- Sits between the two outer links of a gripper finger, keeps them apart and limits the elbow both ways.
- Datum: elbow pivot, X along the links. The finger's heel pivots at X = 55.
- The links are 16 mm wide and their facing sides are 6 mm apart. M2.5 screws hold them to the block.
- An M4 spring post crosses at X = 27.5.
- First stop: when crank and links are square, the crank's flat shoulder, 5 mm thick, meets the block 8 mm to the side of the X axis. It reaches to X = 18 and presses with up to about 210 N.
- Second stop: the heel, a 5 mm thick bar with straight sides 8 mm from its own axis, must halt at 75 degrees to the links. It presses with up to about 420 N in a stall.
- Left and right fingers mirror each other, and assembly is by hand.
- 1,600 a year.

Both stops can be edges of one flat outline, so the block is laser-cut from 6 mm acetal, as thick as the gap. Acetal is tough enough for repeated knocks.

The long sides lie 8 mm from the axis, flush with the links. The crank's shoulder bears on them from X = 10.4 to 18. At 210 N that is 210 / (7.6 x 5) = 5.5 MPa.

The end toward the heel is bevelled at 75 degrees, starting 10.4 mm short of the heel pivot. There the heel's straight side lies flat on 5.5 mm of bevel, at 420 / (5.5 x 5) = 15 MPa.

I repeat the bevel at all four corners. The block then fits either way round and either way up, on both fingers, and cannot be assembled wrongly. Two tapped M2.5 holes, 14 mm apart, straddle the 4.3 mm hole for the post and stop the block from turning on it.

The part in OpenSCAD (millimetres):

```openscad
// Stop block. Its side rests on the crank's shoulder; the heel lies flat on an upper bevel and ends the curl. It fits any way round.

$fn = 96;

eps = 0.01;

GAP = 6;  // between the two outer links
CLEAR = [[2.5, 2.7], [3, 3.2], [4, 4.3], [5, 5.1]];
OUTER_L = 55;
HALF_W = 8;
STOP_L = 37;
STOP_PITCH = 14;
CURL_STOP = 75;  // the least angle between heel and outer link
STOP_SCREWS = [for (way = [-1, 1]) [OUTER_L / 2 + way * STOP_PITCH / 2, 0]];
POST_D = 4;

side = OUTER_L / 2 - HALF_W / tan(CURL_STOP / 2);
end = HALF_W - (STOP_L / 2 - side) * tan(CURL_STOP);
half = [[side, -HALF_W], [STOP_L / 2, -end], [STOP_L / 2, end], [side, HALF_W]];

module hole(d) {
    cylinder(d = d, h = GAP + 2 * eps, center = true);
}

module block() {
    difference() {
        translate([OUTER_L / 2, 0, 0])
            linear_extrude(GAP, center = true)
                polygon(concat(half, [for (p = half) -p]));
        for (p = STOP_SCREWS)
            translate(p) hole(2.5);  // tapped
        translate([OUTER_L / 2, 0, 0]) hole(lookup(POST_D, CLEAR));
    }
}

block();
```
